Please design the corner upright of an indoor equipment cabinet, 2,060 mm high. There are four per cabinet, 1,200 a year. Each carries about 1 kN from the roof frame.

Datum: the cabinet's outer corner at mid height, x along the long face, y along the short one.
- Rails 76 mm high run along top and bottom, their outer faces 3 mm inside the cabinet's. They have M6 threads at x = 30 and 73, 55 mm from the cabinet's top or bottom edge, and at x = 41 and 73, 20 mm from it. On the short face: y = 73, at 55 and 20 mm.
- Cover openings start at x = 100 and y = 120. Covers seat 27 mm behind each face.
- Fixings lie 22 mm into each opening, at heights 0 and ±850: M6 on the long face, 4.8 mm screws from inside on the short. The rear covers use all three M6 fixings, the front ones only the top one.
- Only the front covers have latches. These pivot 62 mm into the opening, at heights 0 and ±775, and their cams close against the back of the seat. Their bodies have a 16 mm radius, and their cams reach back to 20 mm from the opening's edge.

One folded sheet can be the corner, both cover seats and the joint to the rails. I use 3 mm mild steel, laser-cut, folded five times and powder-coated.

The folded returns and seats are 1,906 mm long and fit between the rails. The two outer faces run the full 2,060 mm and lap over them, with 3 mm relief slits where the returns stop. About 600 mm² of steel is left at the slits, so 1 kN gives under 2 MPa.

Each seat reaches 35 mm into its opening. A latch cam gets 15 mm of grip there, and the latch body keeps 11 mm of clearance. Holes of 8.7 mm take M6 clinch nuts on the long side; 6.5 mm holes pass the screws on the short side. The two rear posts get all three nuts, but the two front ones only the nut that ends up at the top: at mid height a nut would stand 4 mm proud of the seat's back, just where the middle latch's cam closes.

The rail screws get 7.5 mm holes, because welded rails and folded sheet both scatter. All holes mirror about mid height, so the same part turned upside down fits the opposite hand.

The model, in CadQuery:

```python
"""Corner post."""

import cadquery as cq

H = 2060
MID = H / 2
RAIL_H = 76
CORNER_W = 100
CORNER_D = 120
POST_T = 3
CORNER_HOLES = ((30, 55), (73, 55), (41, 20), (73, 20))  # from the corner, from the edge
END_HOLES = CORNER_HOLES[1::2]
SEAT_Y, SEAT_W, SEAT_HOLE = 27, 35, 22  # the posts' flanges behind the panels
SEAT_Z = (-850, 0, 850)
M5 = 5
M6 = 6
WIDE_M6 = 7.5
SHEET_HOLE = 6.5
CLINCH = {M5: (6.4, 8.7, 2), M6: (8.7, 11, 4)}  # hole, body and height of a clinch nut
BEND_R = 3
FACE = cq.Workplane("XZ")  # sketches on it read as from the front; a negative depth goes into the unit


def holes(plane, points, d, depth):
    """Round holes to a depth from the plane."""
    return plane.pushPoints(points).circle(d / 2).extrude(depth)


def block(x, y, z):
    """A box between two values of x, y and z."""
    size = [abs(a - b) for a, b in (x, y, z)]
    return cq.Workplane("XY").box(*size, centered=False).translate((min(x), min(y), min(z)))


LEG_H = H - 2 * RAIL_H - 2
TAB_Z = [(s * (LEG_H / 2 + POST_T), s * MID) for s in (-1, 1)]  # the ends that lap over the rails, beyond a bend relief
SEAT = FACE.workplane(offset=-SEAT_Y)

end = cq.Workplane("YZ")
r, R = BEND_R, BEND_R + POST_T  # inside and outside of a bend
back = SEAT_Y + POST_T
tip_x, tip_y = CORNER_W + SEAT_W, CORNER_D + SEAT_W

part = (
    cq.Workplane("XY")
    .moveTo(R, 0)
    # front leg, out to its seat flange and back
    .lineTo(CORNER_W - R, 0)
    .tangentArcPoint((R, R))
    .lineTo(CORNER_W, SEAT_Y - r)
    .tangentArcPoint((r, r))
    .lineTo(tip_x, SEAT_Y)
    .lineTo(tip_x, back)
    .lineTo(CORNER_W + r, back)
    .tangentArcPoint((-R, -R))
    .lineTo(CORNER_W - POST_T, R)
    .tangentArcPoint((-r, -r))
    .lineTo(R, POST_T)
    .tangentArcPoint((-r, r))
    # side leg, out to its seat flange and back
    .lineTo(POST_T, CORNER_D - R)
    .tangentArcPoint((r, r))
    .lineTo(back - R, CORNER_D - POST_T)
    .tangentArcPoint((R, R))
    .lineTo(back, tip_y)
    .lineTo(SEAT_Y, tip_y)
    .lineTo(SEAT_Y, CORNER_D + r)
    .tangentArcPoint((-r, -r))
    .lineTo(R, CORNER_D)
    .tangentArcPoint((-R, -R))
    .lineTo(0, R)
    .tangentArcPoint((R, -R))
    .close()
    .extrude(MID, both=True)
)

# only the flat sides of the corner run past the legs
w, d = CORNER_W - 2 * POST_T, CORNER_D - 2 * POST_T
for s in (-1, 1):
    z = (s * LEG_H / 2, s * (MID + 1))
    part = part.cut(block((w, tip_x + 1), (-1, tip_y + 1), z))
    part = part.cut(block((-1, tip_x + 1), (d, tip_y + 1), z))
for z in TAB_Z:
    part = part.union(block((w, CORNER_W), (0, POST_T), z))
    part = part.union(block((0, POST_T), (d, CORNER_D), z))

part = (
    part
    .cut(holes(FACE, [(x, s * (MID - z)) for s in (-1, 1) for x, z in CORNER_HOLES], WIDE_M6, -POST_T))
    .cut(holes(end, [(y, s * (MID - z)) for s in (-1, 1) for y, z in END_HOLES], WIDE_M6, POST_T))
    .cut(holes(SEAT, [(CORNER_W + SEAT_HOLE, z) for z in SEAT_Z], CLINCH[M6][0], -POST_T))
    .cut(holes(end.workplane(offset=SEAT_Y), [(CORNER_D + SEAT_HOLE, z) for z in SEAT_Z], SHEET_HOLE, POST_T))
)

result = part
```
